The front of a floor robot rests about 8 N on one swivelling roller, and this part carries that roller and lifts it onto door sills, which push back with up to 15 N. Measured from the swivel axis and the floor, the roller is 18 mm across and 13 mm wide, turns on a 2 mm steel pin 5 mm behind the axis and 9 mm up, and a 4 mm steel stem comes down from above to a height of 20.6 mm. The part swivels in a round pocket of 17.7 mm radius with its roof at 29 mm, below a fixed bush whose underside is at 27.5 mm; the robot's underside is 8 mm up, hair and grit are everywhere, and 60,000 are made a year.

Hair and sills shape this part more than the 8 N does. I mould it in acetal, which slides well on sill and bush; two side pins form the axle holes.

The top is a bell with a 1.6 mm wall and 16.8 mm radius. It comes within 0.9 mm of its pocket's side, so little hair gets in. Two cheeks, 2 mm thick and 14 mm apart, leave the roller 0.5 mm a side.

The cheeks run on below the bell as skids, down to 3.4 mm above the floor. Their front ramps are rounded at the top and start above the robot's underside, so a sill passing under the robot meets a slope and lifts the roller.

The stem's hole is 3.96 mm for a press fit, and its floor at 20.6 mm sets how deep the stem goes. The axle holes are 1.96 mm and grip the pin.

The part in OpenSCAD (millimetres):

```openscad
// Caster fork. A bell that stays up in its pocket, and two cheeks that run on below it as skids.

$fn = 96;
eps = 0.01;

DRAFT = 1;
TALL_DRAFT = 0.6;
SIDES = [-1, 1];  // left, right
PIN_D = 2;
GRIP = 0.04;
CASTER_TRAIL = 5;
CASTER_R = 9;
CASTER_W = 13;
FORK_R = 16.8;
FORK_FOOT = 11;
FORK_TOP = 23;
CASTER_ROOF = 29;
STEM_D = 4;
STEM_Z = 20.6;
SKID = [[-14, FORK_FOOT], [-13.9, 8.5], [-2.5, 3.4], [9, 3.4], [14, FORK_FOOT]];  // it lifts the roller onto a sill
BUSH_FLANGE = 1.5;

function lean(height, angle = TALL_DRAFT) = height * tan(angle);

function unit(v) = v / norm(v);

// The arc that rounds corner b of a counterclockwise outline, between its neighbours a and c.
function rounded(a, b, c, r) =
    let (
        u = unit(a - b),
        v = unit(c - b),
        half = acos(u * v) / 2,
        centre = b + unit(u + v) * r / sin(half),
        start = b + u * r / tan(half) - centre,
        from = atan2(start[1], start[0]),
        sweep = 180 - 2 * half,
        steps = ceil($fn * sweep / 360)
    )
    [for (i = [0:steps]) let (t = from + sweep * i / steps) centre + r * [cos(t), sin(t)]];

module fork_form(inset = 0) {
    top = FORK_TOP - inset;
    foot = FORK_FOOT - (inset > 0 ? 1 : 0);
    rim = [FORK_R - inset, foot];
    corner = [FORK_R - inset - lean(top - foot, 2), top];
    rotate_extrude()
        polygon(concat([[0, foot], rim], rounded(rim, corner, [0, top], 8 - inset), [[0, top]]));
}

// Two upright walls, 2 thick at the fork's foot, that widen upward.
module plans(z0, z1) {
    w0 = 1 + lean(z0 - FORK_FOOT);
    w1 = 1 + lean(z1 - FORK_FOOT);
    for (s = SIDES)
        translate([0, s * (CASTER_W / 2 + 1.5), 0])
            rotate([90, 0, 90])
                linear_extrude(40, center = true)
                    polygon([[-w0, z0], [w0, z0], [w1, z1], [-w1, z1]]);
}

module cheeks() {
    intersection() {
        plans(FORK_FOOT, CASTER_ROOF);
        fork_form(0.8);
    }
}

module skids() {
    intersection() {
        rotate([90, 0, 0])
            linear_extrude(2 * FORK_R, center = true)
                polygon(concat(
                    [SKID[0]],
                    [for (i = [1:3]) each rounded(SKID[i - 1], SKID[i], SKID[i + 1], 3)],
                    [SKID[4], SKID[4] + [0, eps], SKID[0] + [0, eps]]  // runs into the cheeks
                ));
        plans(0, FORK_FOOT + 1);
    }
}

module bosses() {
    top = CASTER_ROOF - BUSH_FLANGE - 0.05;
    translate([0, 0, FORK_TOP - eps])
        cylinder(h = top - FORK_TOP + eps, r1 = 4.2, r2 = 4.2 - lean(top - FORK_TOP, DRAFT));

    floor_z = STEM_Z - 1.2;
    height = FORK_TOP - 1 - floor_z;
    translate([0, 0, floor_z])
        cylinder(h = height, r1 = 3.6 - lean(height, DRAFT), r2 = 3.6);
}

module caster_pin_ways() {
    for (side = SIDES)
        translate([CASTER_TRAIL, side * (CASTER_W / 2 + 12) / 2, CASTER_R])
            rotate([90, 0, 0])
                cylinder(h = 12 - CASTER_W / 2, d = PIN_D - GRIP, center = true);
}

difference() {
    union() {
        difference() {
            fork_form();
            fork_form(1.6);
        }
        cheeks();
        skids();
        bosses();
    }
    translate([0, 0, STEM_Z])
        cylinder(h = CASTER_ROOF - STEM_Z, d = STEM_D - GRIP);  // its floor sets the stem's end float
    caster_pin_ways();
}
```
